- Joins a robot's last reducer to whatever tool the customer fits.
- Tool side, the datum face: ISO 9409-1-125-6-M10, 160 across, pilot 80 H7, dowel hole 10 H7 at 30° from a screw.
- Reducer side, 30.5 mm above: output disc 120 across, its face 4 mm proud of the fixed case around it; six M8 threads, 13.5 deep, on a 100 circle, 18° to each side of 60°, 180° and 300°. A 6 mm dowel stands out 8 mm at 15° on that circle.
- Tool screws lie at 0°, 60° and so on.
- The reducer drains through a plug on the axis, on a boss 18 across and 4 high.
- An 8 mm gauge pin must fit into the rim at 90°, for resetting the axis.
- Load: 110 kg; 720 N m peak.
- 200 a year.

Everything here is round and coaxial, so the flange is turned from C45 in two chuckings, then drilled. Steel gives the M10 threads, 19 deep, a long life through many tool changes.

A rim 2 mm high surrounds the reducer's disc and centres the flange. The 6 mm dowel only has to set the angle, so it gets a radial slot: a round hole would fight the rim.

The M8 heads must vanish below the tool face. Their counterbores are 12 deep, which leaves 18.5 mm under the heads, and M8 x 30 screws of class 12.9 reach 11.5 into the reducer. At about 27 kN each and a friction of 0.15, they hold 6 x 27,000 x 0.15 x 0.05 = 1,215 N m against 720.

The 14.5 mm counterbores leave 2.7 mm of metal to the 80 mm pilot. A 25 mm bore clears the drain boss and lets the oil out. The gauge hole is reamed 12 deep at mid-height.

CAD program (build123d, mm):

```python
"""Tool flange."""

from collections import namedtuple
from math import asin, atan2, cos, dist, pi, radians, sin, tan
from build123d import *

FLANGE_DOWN = 251.5
GAUGE_D = 8
LEAD_IN = 0.8
PLAY = 0.04
DOWEL, SMALL_DOWEL, DOWEL_FLOAT = (10, 24), (6, 16), 1  # a dowel floats so far each way in its slot
PITCH = {3: 0.5, 4: 0.7, 5: 0.8, 6: 1, 8: 1.25, 10: 1.5, 12: 1.75, 16: 2, 20: 2.5, 24: 3}
CLEAR = {3: 3.4, 4: 4.5, 5: 5.5, 6: 6.6, 8: 9, 10: 11, 12: 13.5, 16: 17.5, 20: 22, 24: 26}
POINT_ANGLE = 118
O_DEPTH = 2.5
O_GROOVE = 4
OUTPUT_4_Y = -221
OUTPUT_4_D = 120
OUTPUT_4_CIRCLE = 100
TOOL_D, TOOL_CIRCLE, TOOL_PILOT, TOOL_DOWEL_ANGLE = 160, 125, 80, 30  # ISO 9409-1-125-6-M10
X, Y, Z = (1, 0, 0), (0, 1, 0), (0, 0, 1)
BACK_Z = (0, 0, -1)


def polar(r, angle, centre=(0, 0)):
    return centre[0] + r * cos(radians(angle)), centre[1] + r * sin(radians(angle))


def ring_of(count, circle, start=0, centre=(0, 0)):
    return [polar(circle / 2, start + 360 * k / count, centre) for k in range(count)]


def spot(place, x=0, y=0, z=0):
    """Where a point of a placed piece lies."""
    return tuple(round(v, 4) + 0 for v in (place * Pos(x, y, z)).position)


def way(place, direction=Z):
    """Where a direction of a placed piece points."""
    return tuple(round(v, 7) + 0 for v in (place * Pos(*direction)).position - place.position)


Eye = namedtuple("Eye", "x y r")


def outline(*nodes):
    """A face bounded anticlockwise by corners (x, y), rounded corners (x, y, radius) and Eyes, which it wraps."""
    wraps = [n.r if isinstance(n, Eye) else 0 for n in nodes]
    headings = []
    for k, a in enumerate(nodes):
        j = (k + 1) % len(nodes)
        b = nodes[j]
        headings.append(atan2(b[1] - a[1], b[0] - a[0]) - asin((wraps[j] - wraps[k]) / dist(a[:2], b[:2])))
    unit = lambda angle: Vector(cos(angle), sin(angle))
    bends = []
    for k, n in enumerate(nodes):
        here, come, go = Vector(n[0], n[1]), headings[k - 1], headings[k]
        if isinstance(n, Eye):
            turn = (go - come) % (2 * pi)
            bends.append([here + unit(come - pi / 2 + turn * t) * n.r for t in (0, 0.5, 1)])
        elif len(n) == 3:
            turn = (go - come + pi) % (2 * pi) - pi
            r = n[2] if turn > 0 else -n[2]
            centre = here - unit(come) * r * tan(turn / 2) + unit(come + pi / 2) * r
            bends.append([centre + unit(come - pi / 2 + turn * t) * r for t in (0, 0.5, 1)])
        else:
            bends.append([here])
    edges = []
    for k, bend in enumerate(bends):
        edges.append(Edge.make_line(bends[k - 1][-1], bend[0]))
        if len(bend) == 3:
            edges.append(Edge.make_three_point_arc(*bend))
    return Face(Wire(edges))


def oblong(w, h, r, centre=(0, 0)):
    return outline(*[(centre[0] + i * w / 2, centre[1] + j * h / 2, r) for i, j in ((1, -1), (1, 1), (-1, 1), (-1, -1))])


def slot(a, b, width):
    return outline(Eye(*a, width / 2), Eye(*b, width / 2))


def slab(face, z0, z1, draft=0, edge=0, at=Location()):
    """The face raised from z0 to z1, narrowing by the draft, with its far edge rounded."""
    with BuildPart(mode=Mode.PRIVATE) as p:
        extrude(Pos(0, 0, z0) * face, abs(z1 - z0), dir=(0, 0, z1 - z0))
        if draft:
            walls = [f for f in p.faces() if abs(f.normal_at().Z) < 0.5]
            add(p.solid().draft(walls, Plane((0, 0, z0), z_dir=(0, 0, z1 - z0)), draft), mode=Mode.REPLACE)
        if edge:
            fillet(p.faces().sort_by(Axis.Z)[-1 if z1 > z0 else 0].edges(), edge)
    return p.solid().moved(at)


def chamfered(profile):
    """The points of a turned profile; a third number breaks that corner."""
    points = []
    for k, p in enumerate(profile):
        for q in (profile[k - 1], profile[(k + 1) % len(profile)]) if len(p) == 3 else (p,):
            t = p[2] / dist(p[:2], q[:2]) if len(p) == 3 else 0
            points.append((p[0] + (q[0] - p[0]) * t, p[1] + (q[1] - p[1]) * t))
    return points


def half_section(profile):
    """The face that is revolved about z, from (radius, z) corners."""
    return Face(Wire.make_polygon([(r, 0, z) for r, z in chamfered(profile)]))


Cut = namedtuple("Cut", "kind at out d depth hole pitch fit along", defaults=(0, 0, "H7", None))


def sunk(at, out, d, depth, hole=0):
    """A round recess or clearance bore."""
    return Cut("recess", at, out, d, depth, hole)


def drilled(at, out, d, depth):
    return Cut("drill", at, out, d, depth)


def reamed(at, out, d, depth):
    return Cut("ream", at, out, d, depth)


def dowelled(place, point, out, size=DOWEL):
    """A slot that points at the axis of the place: the pilot there centres the flange, and the dowel only clocks it."""
    return Cut("slot", spot(place, *point), out, size[0] + PLAY / 2, size[1] / 2 + 1, along=way(place, point))


def slot_face(cut):
    return Plane(cut.at, cut.along, cut.out) * slot((-DOWEL_FLOAT, 0), (DOWEL_FLOAT, 0), cut.d)


def tapped(at, out, m, depth, fine=0):
    return Cut("tap", at, out, m, depth, pitch=fine or PITCH[m])


def pilot_hole(cut):
    """Diameter and full depth of the drilling for a hole."""
    if cut.kind == "tap":
        return round(cut.d - cut.pitch, 1), cut.depth + 3 * cut.pitch
    return (cut.d - 0.2, cut.depth + 0.6) if cut.kind == "ream" else (cut.d, cut.depth)


def across(out):
    """The x axis of a face."""
    return Y if abs(out[0]) > 0.9 else X


def cutter_room(cut):
    """What a feature takes away."""
    if cut.kind == "flat":
        w, h, angle = cut.d
        return slab(oblong(w, h, 10), 0, cut.depth + 1, at=Location(Plane(cut.at, across(cut.out), cut.out)) * Rot(0, 0, angle))
    if cut.kind == "slot":
        return Solid.extrude(slot_face(cut), Vector(cut.out) * -cut.depth)
    r = cut.d / 2
    if cut.kind in ("face", "spot"):
        profile = [(0, 0), (r, 0), (r, cut.depth + 1), (0, cut.depth + 1)]
    elif cut.kind == "groove":
        profile = [(0, 0), (r, 0), (r, cut.depth), (0, cut.depth)]
    elif cut.kind == "recess":
        profile = [(0, -cut.depth), (r, -cut.depth), (r, 1), (0, 1)]
    elif cut.kind == "bore":
        profile = [(0, -cut.depth), (r, -cut.depth), (r, -LEAD_IN), (r + LEAD_IN, 0), (0, 0)]
    else:
        d, depth = pilot_hole(cut)
        full = depth if cut.kind == "ream" else cut.depth
        step = [(d / 2, -full), (r, -full)] if d < cut.d else []
        profile = [(0, -depth - d / 2 / tan(radians(POINT_ANGLE / 2))), (d / 2, -depth), *step, (r, 2), (0, 2)]
    return Solid.revolve(half_section(profile), 360, Axis.Z).moved(Location(Plane(cut.at, z_dir=cut.out)))


def machine(cuts):
    add([cutter_room(cut) for cut in cuts], mode=Mode.SUBTRACT)


OUTPUT_4_DOWEL = polar(OUTPUT_4_CIRCLE / 2, 15)
Turned = namedtuple("Turned", "outside inside thread cuts seal", defaults=((), None, (), None))
FLANGE_H = OUTPUT_4_Y + FLANGE_DOWN
OUTPUT_4_SCREWS, TOOL_SCREWS, TOOL_DOWEL = [polar(OUTPUT_4_CIRCLE / 2, post + a) for post in (60, 180, 300) for a in (-18, 18)], ring_of(6, TOOL_CIRCLE), polar(TOOL_CIRCLE / 2, TOOL_DOWEL_ANGLE)
TOOL_FLANGE = Turned([((TOOL_D - PLAY) / 2, 0, 1), ((TOOL_D - PLAY) / 2, FLANGE_H + 2, 1)],
                     [(TOOL_PILOT / 2, 0, LEAD_IN), (TOOL_PILOT / 2, 8), (12.5, 8), (12.5, FLANGE_H), (OUTPUT_4_D / 2, FLANGE_H), (OUTPUT_4_D / 2, FLANGE_H + 2, 0.5)], None,
                     [*[drilled((*s, 0), BACK_Z, CLEAR[8], FLANGE_H + 0.5) for s in OUTPUT_4_SCREWS], *[sunk((*s, 0), BACK_Z, 14.5, 12, CLEAR[8]) for s in OUTPUT_4_SCREWS],
                      *[tapped((*s, 0), BACK_Z, 10, 19) for s in TOOL_SCREWS], reamed((*TOOL_DOWEL, 0), BACK_Z, DOWEL[0], DOWEL[1] / 2),
                      dowelled(Pos(0, 0, FLANGE_H), OUTPUT_4_DOWEL, Z, SMALL_DOWEL), reamed((0, TOOL_D / 2, FLANGE_H / 2), Y, GAUGE_D, 12)])


def spun(*profile):
    with BuildPart() as p:
        revolve(half_section(profile), Axis.Z)
    return p.part


def annulus(bore, outside, z0, z1):
    return spun((bore / 2, z0), (outside / 2, z0), (outside / 2, z1), (bore / 2, z1))


def o_ring_groove(d, z):
    return annulus(d - 2 * O_DEPTH, d + 1, z - O_GROOVE / 2, z + O_GROOVE / 2)


piece = TOOL_FLANGE

bore = list(piece.inside) or [(0, piece.outside[0][1]), (0, piece.outside[-1][1])]
with BuildPart() as p:
    revolve(half_section([*piece.outside, *bore[::-1]]), Axis.Z)
    if piece.seal:
        add(o_ring_groove(*piece.seal), mode=Mode.SUBTRACT)
    if piece.cuts:
        machine(piece.cuts)

result = p.part
```
